- Holds a survey receiver above a marking robot's mounting plate.
- Datum: the plate's top face, on the mast's axis.
- The plate is 6 mm thick with a 9 mm hole on the axis, open from below. A washer, 30 mm across and 1.5 thick, lies on it.
- The receiver has a 5/8-11 UNC thread, 18 mm deep, in a flat foot 44 mm across. It is screwed on by hand.
- Its cable plug hangs 32 mm below that foot, 77 mm off the axis. A hand needs 50 mm between foot and datum to pull it off.
- The foot may stand at most 100 mm above the datum.
- Load: 1.5 kg at 3 g, sideways, 33 mm above the foot.
- Sun and rain; 300 a year.

The cable plug sets the height. A hand needs 50 mm under the receiver's foot, and a 53.5 mm post on its washer gives 55 mm. Going higher would only magnify tilt errors.

It is one turned piece of 6061-T6, 25 mm across, black anodised against weather and wear of the thread. An M8 × 20 screw from below enters it by 12.5 mm; the thread is 17 mm deep.

The stud is 16 mm long, so it can't bottom in the 18 mm socket, and the receiver seats on the shoulder. A relief of 12.5 mm diameter at its root lets the threading tool run out, and lets the receiver screw down fully. It is also the stud's weakest section: 45 N × 33 mm over 192 mm³ is 8 MPa. A 1.5 mm chamfer helps the coarse thread start by hand.

The model, in build123d:

```python
"""Post. The origin is in its underside, on the washer, 1.5 mm above the plate's top face."""

from build123d import *

EDGE = 0.5  # chamfers on the body's two rims
POST_D = 25
POST_H = 53.5
STUD_D = 15.875
STUD_L = 16
STUD_RELIEF_D, STUD_RELIEF_L, STUD_CHAMFER = 12.5, 4.15, 1.5
POST_THREAD, POST_THREAD_L, POST_DRILL_D, POST_DRILL_L = 8, 17, 6.8, 22
ON_BASE = (Align.CENTER, Align.CENTER, Align.MIN)


def half_section(*points):
    """The (radius, z) outline of a round piece."""
    with BuildSketch(Plane.XZ) as section:
        Polygon(*points, align=None)
    return section.sketch


def ring_section(bore, outside, z0, z1):
    return half_section((bore / 2, z0), (outside / 2, z0), (outside / 2, z1), (bore / 2, z1))


with BuildPart() as post:
    Cylinder(POST_D / 2, POST_H, align=ON_BASE)
    chamfer(post.edges().filter_by(GeomType.CIRCLE), EDGE)
    revolve(ring_section(0, STUD_D, POST_H, POST_H + STUD_L), Axis.Z)
    chamfer(post.edges().sort_by(Axis.Z)[-1], STUD_CHAMFER)
    revolve(ring_section(STUD_RELIEF_D, POST_D, POST_H, POST_H + STUD_RELIEF_L), Axis.Z, mode=Mode.SUBTRACT)
    Cylinder(POST_THREAD / 2, POST_THREAD_L, align=ON_BASE, mode=Mode.SUBTRACT)
    Cylinder(POST_DRILL_D / 2, POST_DRILL_L, align=ON_BASE, mode=Mode.SUBTRACT)

result = post.part
```
